A slider's guide bar steers the camera, and at each end a piece must carry the bar and let the user shift it 14 mm to either side, then clamp it by hand. It rides on an aluminium end block 14 mm thick: measured from the block's top and inner faces, the bar's 9.97 mm ball sits 26 mm down and 5.3 mm inward, free to swivel and slide lengthwise, and an M6 thumb screw with an 11 mm collar enters the top 7 mm outward. An 8 mm rubber buffer for the carriage needs a flat inner wall, centred 2.5 mm below the block's top; 2,000 pieces a year, used outdoors.

Everything this piece does can be drawn in one cross-section: a cap over the block, a short lip outside, and a wall inside that thickens into a foot for the ball. So I have it extruded in 6063, saw it to 40 mm, mill the slot and ream the socket, then tumble and anodise it.

The section clears the block by 0.2 mm on each side, which guides it straight while it slides. The cap is 4.5 mm thick, with a 6.2 mm slot whose end centres are 28 mm apart; that gives the 14 mm each way, and the slot's ends are the stops.

The foot is 9.8 mm thick with a 10 mm bore right through. The ball sits near the middle of that depth, so it can tilt as the bar goes askew and slide as the distance changes. Above the foot the wall thins to 2.3 mm, which leaves the carriage more travel and still gives the buffer its flat.

The part in CadQuery (millimetres):

```python
"""Bar holder. x runs outward from the end block's inner face, y up from 18 mm below the block's top, and z across the track."""

import cadquery as cq

CLEAR_6 = 6.2
BLOCK_T = 14
BLOCK_TOP = 18
BLOCK_BOTTOM = -17.5
BAR_BOTTOM = -16
BAR_D = 16
BAR_Z = BAR_BOTTOM + BAR_D / 2
BAR_SOCKET = 10
HOLDER_CAP, HOLDER_WALL, HOLDER_LIP, HOLDER_FOOT, HOLDER_KNEE = 4.5, 2.5, 1.5, 10, 9
HOLDER_W, HOLDER_TRAVEL = 40, 14

cap, inner, outer, lip = BLOCK_TOP + HOLDER_CAP, -0.2, BLOCK_T + 0.2, BLOCK_TOP - HOLDER_LIP
section = [
    (-HOLDER_FOOT, BLOCK_BOTTOM), (inner, BLOCK_BOTTOM), (inner, BLOCK_TOP), (outer, BLOCK_TOP), (outer, lip), (outer + HOLDER_LIP, lip),
    (outer + HOLDER_LIP, cap), (-HOLDER_WALL, cap), (-HOLDER_WALL, HOLDER_KNEE), (-HOLDER_FOOT, BAR_Z + BAR_D / 2),
]
holder = (
    cq.Workplane("XY")
    .polyline(section)
    .close()
    .extrude(HOLDER_W / 2, both=True)
    .edges("|Z")
    .fillet(0.4)
)
slot = (
    cq.Workplane("ZX", origin=(BLOCK_T / 2, cap, 0))
    .slot2D(2 * HOLDER_TRAVEL + CLEAR_6, CLEAR_6)
    .extrude(-HOLDER_CAP)
)
socket = cq.Workplane("YZ", origin=(0, BAR_Z, 0)).circle(BAR_SOCKET / 2).extrude(-HOLDER_FOOT)

result = holder.cut(slot).cut(socket)
```
